This housing carries the vertical axis of a camera gimbal under a drone. Heights are from a datum 14 mm below the deck's top face.

It stands on four dampers with M3 threads, top faces at 22, at radius 33, at 60°, 120°, 240° and 300°. Two 6800 bearings (10 x 19 x 5) sit at −16 to −11 and 12.8 to 17.8. The upper one locates the shaft. A wave washer, 1 mm high as fitted, pushes the lower one down with 25 N. The motor's stator is 50 mm across, from 22.5 to 30.5, with coils 4 mm beyond each end inside 46.8 mm diameter. Its air gap is 0.6 mm. A cover closes the top, with its ceiling at 37.5.

Going down, the housing passes a 24.6 mm bore between −18 and 4. It must be able to sway there by 0.5 mm and sink by 2 mm before it meets the deck. The shaft widens below −20. Load: 53 N down in a landing, 0.4 N m of motor torque. 50 a year.

Bearings and motor must share one axis, so tube, cup and flange are one turned piece of 6061. The upper bearing seat and the stator's seat are bored in the same chucking, because together they set the 0.6 mm air gap.

The upper seat is 18.99 mm, a light press, with a shoulder below that takes the 53 N. The lower seat is 19.02 mm, so the washer can slide that bearing. Its shoulder lies at −10, 1 mm above the ring, which is the washer's fitted height.

The stator is bonded in a 50.05 mm bore and stands on a ledge 0.9 mm wide, clear of the coils. The cup's floor at 17.8 leaves them 0.7 mm.

The tube is 23 mm outside, which gives 0.8 mm of sway in the 24.6 mm bore and leaves a 2 mm wall at the lower bearing. The cup's underside at 16.3 is 2.3 mm above the deck. A flange of 75 x 3 mm rests on the dampers.

The part in FreeCAD (millimetres):

```python
"""Pan housing."""

import FreeCAD as App
import Part
from FreeCAD import Vector
from math import cos, radians, sin

HUB_TOP = 12
BEARING_GRIP = 0.01
DECK_T = 2
DECK_TOP = HUB_TOP + DECK_T
CORNER_ANGLES = [60, 120, 240, 300]
DAMPER_RADIUS = 33
PAN_BEARING, PAN_BEARINGS = (10, 19, 5), (-16, 12.8)  # 6800
BEARING_SLIDE = 0.02  # on diameter: play of the lower pan bearing in its G7 seat
WAVE_FITTED = 1
PAN_TUBE_D, PAN_LOW, PAN_CUP_LOW, PAN_FLOOR, PAN_CUP_D, PAN_TOP = 23, -17, 16.3, 17.8, 54, 36
DAMPER_H = 8
PAN_FLANGE_D = 75
PAN_FLANGE_T = 3
PAN_FLANGE = DECK_TOP + DAMPER_H
STATOR_D = 50
STATOR_Z = 22.5
CLEAR = {2: 2.3, 2.5: 2.8, 3: 3.3}


def polar(radius, angle):
    return radius * cos(radians(angle)), radius * sin(radians(angle))


def turned(profile):
    """A body of revolution about z through corners (radius, z)."""
    points = [Vector(r, 0, z) for r, z in profile]
    face = Part.Face(Part.makePolygon(points + points[:1]))
    return face.revolve(Vector(0, 0, 0), Vector(0, 0, 1), 360)


DAMPERS = [polar(DAMPER_RADIUS, a) for a in CORNER_ANGLES]
PAN_SEAT, STATOR_SEAT, PAN_LAND = (PAN_BEARING[1] - BEARING_GRIP) / 2, STATOR_D / 2 + 0.025, PAN_BEARINGS[0] + PAN_BEARING[2]
SLIDING_SEAT, WAVE_SEAT = (PAN_BEARING[1] + BEARING_SLIDE) / 2, PAN_LAND + WAVE_FITTED
PAN_HOUSING = [(PAN_SEAT - 1, PAN_BEARINGS[1]), (PAN_SEAT, PAN_BEARINGS[1]), (PAN_SEAT, PAN_FLOOR - 0.3), (PAN_SEAT + 0.3, PAN_FLOOR), (STATOR_SEAT - 0.9, PAN_FLOOR), (STATOR_SEAT - 0.9, STATOR_Z), (STATOR_SEAT, STATOR_Z),
               (STATOR_SEAT, PAN_TOP - 0.5), (STATOR_SEAT + 0.5, PAN_TOP), (PAN_CUP_D / 2 - 0.4, PAN_TOP), (PAN_CUP_D / 2, PAN_TOP - 0.4), (PAN_CUP_D / 2, PAN_FLANGE + PAN_FLANGE_T), (PAN_FLANGE_D / 2, PAN_FLANGE + PAN_FLANGE_T),
               (PAN_FLANGE_D / 2, PAN_FLANGE), (PAN_CUP_D / 2, PAN_FLANGE), (PAN_CUP_D / 2, PAN_CUP_LOW), (PAN_TUBE_D / 2, PAN_CUP_LOW), (PAN_TUBE_D / 2, PAN_LOW + 0.5), (PAN_TUBE_D / 2 - 0.5, PAN_LOW),
               (SLIDING_SEAT + 0.4, PAN_LOW), (SLIDING_SEAT, PAN_LOW + 0.4), (SLIDING_SEAT, WAVE_SEAT), (PAN_SEAT - 1, WAVE_SEAT)]

housing = turned(PAN_HOUSING)
holes = [Part.makeCylinder(CLEAR[3] / 2, PAN_FLANGE_T + 2, Vector(x, y, PAN_FLANGE - 1)) for x, y in DAMPERS]
housing = housing.cut(holes)

result = housing
Part.show(result)
```
